Each folding rotor blade of a spraying drone swings on a fixed steel bush, 13.96 mm in diameter, and this insert, moulded into the blade's resin eye, is what runs on it. The eye is 40 mm across and 17 mm high; measured from its mid-height, washers 38 mm across with 14.4 mm bores slide on both ends at ±8.5 mm, and the moulder wants no solid resin thicker than about 6 mm. At 3,900 rpm the blade pulls outward with 7.9 kN; it swings up to 98° either way when stowed, wet with farm chemicals, and 2,400 inserts are needed a year.

A plain 18 mm sleeve would leave a solid ring of resin 11 mm wide and 17 mm high. I put a collar at mid-height, 36 mm across and 5.5 mm thick, which leaves (17 − 5.5) / 2 = 5.75 mm above and below it.

The collar also spreads the pull. Seen from the side, an 18 mm sleeve offers 18 × 17 = 306 mm² to the resin; with the collar it is 18 × 11.5 + 36 × 5.5 = 405 mm². The pressure drops from 26 to 20 MPa, and the collar keys the sleeve against sliding out.

The collar's two outer edges are rounded to 1 mm. Left sharp, they would notch the blade's brittle glass-filled PPS where only 2 mm of it lies outside the collar, and a crack there can let the blade go; hard anodising is weak on a sharp edge too.

The bore is 14.1 mm, free on the bush. Its ends have 0.3 mm chamfers, which leave 16.4 mm to bear: 7,900 / (14 × 16.4) = 34 MPa. Every surface is round about one axis, so it is turned from 6061-T6 bar. Hard anodising, 40 µm, gives the soft aluminium a surface that can rub on steel and resist the chemicals.

The part in FreeCAD (millimetres):

```python
"""Blade sleeve."""

import FreeCAD as App
import Part
from FreeCAD import Vector

EYE_T = 17
BLADE_BUSH_D = 14
SLEEVE_D, SLEEVE_COLLAR = 18, (36, 5.5)  # the solid eye is moulded round a sleeve, whose collar spreads the pull of the bush and halves the wall
COLLAR_ROUND = 1  # keeps the collar's outer edges from notching the brittle resin


def turn(profile):
    """Revolves a half section (radius, z) about z."""
    points = [Vector(r, 0, z) for r, z in profile]
    section = Part.Face(Part.makePolygon([*points, points[0]]))
    return section.revolve(Vector(0, 0, 0), Vector(0, 0, 1), 360)


SLEEVE_HALF = [(BLADE_BUSH_D / 2 + 0.05, EYE_T / 2 - 0.3), (BLADE_BUSH_D / 2 + 0.35, EYE_T / 2), (SLEEVE_D / 2, EYE_T / 2), (SLEEVE_D / 2, SLEEVE_COLLAR[1] / 2), (SLEEVE_COLLAR[0] / 2, SLEEVE_COLLAR[1] / 2)]
BLADE_SLEEVE = [*((r, -z) for r, z in SLEEVE_HALF), *reversed(SLEEVE_HALF)]

piece = turn(BLADE_SLEEVE)
collar_edges = sorted(piece.Edges, key=lambda e: e.Length)[-2:]  # the two longest edges are the collar's
result = piece.makeFillet(COLLAR_ROUND, collar_edges)
Part.show(result)
```
